- Two of these locate a 2.5-inch drive on a plastic tray floor by its M3 bottom holes.
- Datum: the floor's top face, on which the drive lies flat.
- Drive hole: 2.46 mm inside the thread; nothing may enter deeper than 2.5 mm.
- Floor: 2.5 mm thick, with a 2.1 mm hole right through and a recess 3.7 mm across and 0.7 deep at the top.
- Nothing may stand below the floor.
- Plugging the drive in pushes it sideways with 25 N, which one peg may have to take alone.
- The drive is lifted on and off by hand, at least 500 times.
- 200,000 a year.

Load settles the material. With 25 N at the tip, 2.4 mm up, a 2 mm peg bends at 60 N·mm / 0.785 mm³ = 76 MPa. That is too much for a moulded plastic peg and easy for low-carbon steel.

Two millimetres leaves 0.46 mm of play inside the thread, so the drive drops on without catching. The 2.4 mm height stays inside the 2.5 mm limit, and the top 0.5 mm is tapered as a lead-in.

The peg is pressed in from above. A knurled foot, 2.2 mm across, grips the 2.1 mm hole, and a collar 3.6 mm across and 0.7 mm high seats in the recess. The collar lies flush, so the drive still rests on the floor, and it resists tipping. The foot ends level with the underside. Cold heading makes the shape from wire without cutting, and the peg is blackened.

The part in CadQuery (millimetres):

```python
"""Drive peg: z = 0 is the foot's end, level with the floor's underside, and the floor's top face is at z = 2.5.

FLOOR_UNDER and FLOOR_TOP are heights in the tray; only their difference, the floor's thickness, counts here.
"""

import cadquery as cq

FLOOR_UNDER = 1
FLOOR_TOP = 3.5
PEG_D, PEG_H = 2, 2.4  # stands in the 2.46 core of the drive's M3 hole, SFF-8201
HEAD_RIM, HEAD_H = 0.8, 0.7
KNURL = 0.2


def peg_profile():
    """Half the section of a peg, from its knurled foot up through the collar, which lies flush in the floor."""
    top, collar, foot = FLOOR_TOP - FLOOR_UNDER, PEG_D / 2 + HEAD_RIM, (PEG_D + KNURL) / 2
    return [(0, 0), (foot - 0.2, 0), (foot, 0.3), (foot, top - HEAD_H), (collar, top - HEAD_H), (collar, top), (PEG_D / 2, top),
            (PEG_D / 2, top + PEG_H - 0.5), (PEG_D / 2 - 0.3, top + PEG_H), (0, top + PEG_H)]


profile = peg_profile()

result = cq.Workplane("XZ").polyline(profile).close().revolve(360, (0, 0, 0), (0, 1, 0))
```
